- Carries one sliding support arm on the hoop of a lathe's steady rest, and points it at the spindle axis.
- Datum: the spindle axis and the hoop's front face.
- Hoop: a flange 6.35 mm thick, from radius 258 to 290, with 11 mm holes every 10 degrees at radius 276. M10 x 20 screws come from behind, over 2.5 mm washers.
- Arm: 61 mm wide and 8 thick, sliding radially on the front of this part. Its tip is up to 71 mm wide.
- Through the arm's slot come an M8 lever stud at radius 342 and an M8 guide screw at 394. They reach 13 and 12 mm past the face that the arm slides on.
- Loads: 500 N radially outward, 23 mm in front of the sliding face; 3.75 kN from the lever; 7.5 kN from the guide screw.
- Users move it round the hoop now and then. 1,500 a year.

Four threads decide the thickness. In 10 mm plate, the stud, the guide screw and both M10 screws all fill their threads, so no nuts are needed.

Strength is no problem: 500 N acts 28 mm from the plate's middle, which is 14 N m, or 15 MPa across the lever's hole. S235 is enough.

The two M10 holes lie 10 degrees to each side of the centre line, 96 mm apart. They span two of the hoop's pitches, so the tongue aims at the axis in every position. The screws' tips come through beside the arm, more than 7 mm clear of its widest part.

The foot covers 25 degrees of the flange and narrows through 120 mm radii to a tongue as wide as the arm. The blank is laser-cut, drilled and tapped in a jig, then powder coated with the threads plugged.

CAD program (OpenSCAD, mm):

```openscad
// Bracket. The origin is the spindle axis and the tongue points along x.

$fn = 96;

RING_R = 258;
HOLE_R = 276;
HOLE_STEP = 10;
BRACKET_T = 10;
LEVER_R = 342;
GUIDE_R = 394;
TONGUE_R = 406;
FOOT_R = 290;
FOOT_ANGLE = 12.5;
FLARE_R = 120;
BRACKET_CORNER = 12;
BRACKET_SCREWS = [for (side = [-1, 1]) HOLE_R * [cos(HOLE_STEP), side * sin(HOLE_STEP)]];
ARM_W = 61;
M8 = 8;
M10 = 10;

shoulder = FOOT_R * [cos(FOOT_ANGLE), sin(FOOT_ANGLE)];
flare_y = FLARE_R + ARM_W / 2;
waist = [shoulder.x + sqrt(pow(FLARE_R, 2) - pow(flare_y - shoulder.y, 2)), ARM_W / 2];
flare_turn = acos((flare_y - shoulder.y) / FLARE_R);

eps = 0.01;

function arc(center, r, from, to, steps = 48) =
    [for (i = [0:steps])
        let (a = from + (to - from) * i / steps)
        center + r * [cos(a), sin(a)]];

module outline() {
    offset(r = BRACKET_CORNER)
        offset(delta = -BRACKET_CORNER)
            polygon(concat(
                arc([0, 0], RING_R, -FOOT_ANGLE, FOOT_ANGLE),
                arc([waist.x, flare_y], FLARE_R, 270 - flare_turn, 270),
                [[TONGUE_R, ARM_W / 2], [TONGUE_R, -ARM_W / 2]],
                arc([waist.x, -flare_y], FLARE_R, 90, 90 + flare_turn)
            ));
}

module holes(points, d) {
    for (p = points)
        translate([p.x, p.y, -eps])
            cylinder(d = d, h = BRACKET_T + 2 * eps);
}

module bracket() {
    difference() {
        linear_extrude(height = BRACKET_T)
            outline();
        holes(BRACKET_SCREWS, M10);
        holes([[LEVER_R, 0], [GUIDE_R, 0]], M8);
    }
}

bracket();
```
